This panel closes the front of a cabinet with mains parts inside, below a laboratory worktop. It sits between two posts 386 mm apart and two rails 595 mm apart, flush with their front faces. The posts have an 8 mm T-slot in their facing sides, 17.5 mm behind the front. They belong to an earthed frame, and a metal panel must be bonded to it. Nobody may be able to take the panel off from outside, and no fixing should show. It bears only its own weight, is wiped with solvents, and 40 a year will be made.

Fixing from inside only means that the screws must go sideways into the posts, so the sheet needs edges that turn back past the slots. It becomes a shallow tray: 1.5 mm 5052, laser-cut, with 26 mm flanges folded on all four sides, then powder coated against the solvents.

Each side flange has two 5.5 mm holes, 17.5 mm behind the face and 60 mm in from the ends of the opening. M5 screws enter nuts in the posts' slots there. The panel weighs about 1.1 kg, so four screws are ample. The flanges also keep the long edges straight, where a flat sheet would bow.

The face is 385.4 × 594 mm. The side gaps are 0.3 mm, small enough for the screws to draw closed, and 0.5 mm remains at top and bottom. Corner reliefs keep the bends from colliding. The face itself has no opening.

With plain screws nothing would earth the panel: the powder coat insulates it from them, and a mains wire that came loose inside could make the whole front live. So an M5 toothed washer, 10 mm across, goes under each of the four screw heads and bites through the coat on the flange, and the nuts are serrated ones that cut through the posts' anodising. Past the 1.5 mm flange and the 0.6 mm washer, an M5 × 8 screw still reaches 5.9 mm into the slot, with over 5 mm of thread in the nut.

The model, in build123d:

```python
"""Cabinet front, lying on the face that shows: z = 0 is the front and z runs into the cabinet, y is up, and the origin is the face's middle."""

from build123d import *

LENGTH, DEPTH, DECK, TOP = 1600, 415, 760, 1180
PROFILE = 35
HALF = PROFILE / 2
PITCH = 286  # from station to station
CABINET_RAIL_Z, BAY_RAIL_Z = 112.5, 360.5
DECK_RAIL_Z = DECK - HALF
POSTS_X = [HALF] + [LENGTH - HALF - k * PITCH for k in (4, 3, 2, 1, 0)]
LEGS_X = [POSTS_X[k] for k in (0, 1, 3, 5)]
MIDDLE = DEPTH / 2
CROSS_L = DEPTH - 2 * PROFILE
CABINET_L = LEGS_X[1] - LEGS_X[0] - PROFILE
BAY_L = 2 * PITCH - PROFILE
UPRIGHT_L = TOP - PROFILE - DECK
CABINET_H = DECK_RAIL_Z - CABINET_RAIL_Z - PROFILE
BAY_H = DECK_RAIL_Z - BAY_RAIL_Z - PROFILE
PANEL_T, DECK_T = 1.5, 2
FLANGE, RELIEF, FLANGE_HOLE, FLANGE_INSET = 26, 0.5, 5.5, 60
SIDE_PLAY, END_PLAY = 0.6, 1  # over both sides together; the screws spring each side flange across 0.3; drawn unsprung
GROMMET_S, GROMMET_L, GLAND_D = 16, 25, 16  # holes, and the M16 x 1.5 glands
LAPTOP_LEAD = (120, 130)  # grommet behind the laptop
LOUVRE = (60, 4, 10)  # length, width and pitch of the air slots in floor and rear covers
STOP_HOLE, STOP_AT, RESET_AT = 22.3, (110, 140), (164, 147)  # IEC 60947 button holes: a stop at the front upper corner of the right end, the reset in the laptop plate
DOOR_Z = (DECK_RAIL_Z + CABINET_RAIL_Z) / 2
FAN_HOLE = 37
BASE_FAN_SIZE = (40, 10, 32)
FAN_SCREWS = [(side * BASE_FAN_SIZE[2] / 2, -side * BASE_FAN_SIZE[2] / 2) for side in (-1, 1)]
DECK_SCREWS = (110, 40)
MAINS_HOLE = (34, 48)
SIGNAL_HOLE = (38, -38)
HEAD_HOLE = (55, 95)
MOUNT_Z = 428
MOUNT_SCREWS = (280, 554)
DUCTS_Y = (MIDDLE + SIGNAL_HOLE[1], MIDDLE + MAINS_HOLE[1])
BAY_FLOOR_Z = BAY_RAIL_Z + HALF
DUCT_Z = BAY_FLOOR_Z + 14  # height of the cable holes
BOARD_SCREWS = (100, 60)
BOARD_Y = 100
CUT = Mode.SUBTRACT


def corners(w, h, at=(0, 0)):
    return [(at[0] + i * w / 2, at[1] + j * h / 2) for i in (-1, 1) for j in (-1, 1)]


def louvres(columns, rows, at):
    length, width, pitch = LOUVRE
    return [(at[0] + (i - (columns - 1) / 2) * (length + pitch), at[1] + (j - (rows - 1) / 2) * pitch, length, width, width / 2) for i in range(columns) for j in range(rows)]


def rounds(d, places):
    return [(x, y, d, d, d / 2) for x, y in places]


def cut_openings(openings, z0, z1, on=Plane.XY):
    """Each opening is x, y, width, height and corner radius."""
    if not openings:
        return
    with BuildSketch(on.offset(z0)) as shapes:
        for x, y, w, h, r in openings:
            with Locations((x, y)):
                if w == h == 2 * r:
                    Circle(r)
                elif h == 2 * r:
                    SlotOverall(w, h)
                else:
                    RectangleRounded(w, h, r)
    extrude(shapes.sketch, z1 - z0, mode=CUT)


CABLE_HOLES = [(MIDDLE - y, DUCT_Z - MOUNT_Z) for y in DUCTS_Y]  # on the mounting plate
TO_PARTITION = MOUNT_Z - DOOR_Z
STANDOFFS = [p for side in (-1, 1) for p in corners(*BOARD_SCREWS, (side * PITCH / 2, BOARD_Y - MIDDLE))]  # from a bay floor's middle
TRAYS = {
    "Station plate": (PITCH - PROFILE, CROSS_L, DECK_T, rounds(FAN_HOLE, [(0, 0)]) + rounds(3, [(x, -y) for x, y in FAN_SCREWS]) + rounds(5.5, corners(*DECK_SCREWS))
                      + rounds(GLAND_D + 0.3, [(x, -y) for x, y in (MAINS_HOLE, SIGNAL_HOLE, HEAD_HOLE)])),
    "Laptop plate": (CABINET_L, CROSS_L, DECK_T, rounds(GROMMET_S, [(LAPTOP_LEAD[0], -LAPTOP_LEAD[1])]) + rounds(STOP_HOLE, [(RESET_AT[0], -RESET_AT[1])])),
    "Cabinet front": (CABINET_L, CABINET_H, PANEL_T, []),
    "Bay front": (BAY_L, BAY_H, PANEL_T, []),
    "Back panel": (CABINET_L, UPRIGHT_L, PANEL_T, []),
    "End panel": (CROSS_L, BAY_H, PANEL_T, rounds(STOP_HOLE, [STOP_AT])),
    "Partition": (CROSS_L, CABINET_H, PANEL_T, rounds(5.5, corners(*MOUNT_SCREWS, (0, TO_PARTITION))) + rounds(GROMMET_L, [(u, v + TO_PARTITION) for u, v in CABLE_HOLES])),
    "Cabinet floor": (CROSS_L, CABINET_L, PANEL_T, louvres(2, 6, (0, 0))),
    "Bay floor": (CROSS_L, BAY_L, PANEL_T, rounds(4.2, [(y, x) for x, y in STANDOFFS]) + rounds(4.5, [(y - MIDDLE, 0) for y in DUCTS_Y])),
}


def channel(on, width, t, flange, start, end, open_end=False):
    """A sheet with both edges folded up at a radius of one thickness; with open_end only the first."""
    more = 4 * t * open_end
    with BuildSketch(on.offset(start)) as section:
        with Locations((more / 2, flange)):
            RectangleRounded(width + more, 2 * flange, 2 * t)
            RectangleRounded(width + more - 2 * t, 2 * flange - 2 * t, t, mode=CUT)
        Rectangle(width, flange, align=(Align.CENTER, Align.MIN), mode=Mode.INTERSECT)
    extrude(section.sketch, end - start)


def flange_holes_y(name):
    return [side * (TRAYS[name][1] / 2 - FLANGE_INSET) for side in (-1, 1)]


name = "Cabinet front"

between, across, t, openings = TRAYS[name]
w, h, notch = between - SIDE_PLAY, across - END_PLAY, 2 * t + RELIEF
with BuildPart() as sheet:
    channel(Plane.XZ, w, t, FLANGE, notch - h / 2, h / 2 - notch)
    channel(Plane.YZ, h, t, FLANGE, notch - w / 2, w / 2 - notch)
    with Locations(*[Location((0, y, HALF), (0, 90, 0)) for y in flange_holes_y(name)]):
        Cylinder(FLANGE_HOLE / 2, between + 2, mode=CUT)  # a toothed washer under each screw's head bites through the coat and earths the panel
    cut_openings(openings, 0, t)

result = sheet.part
```
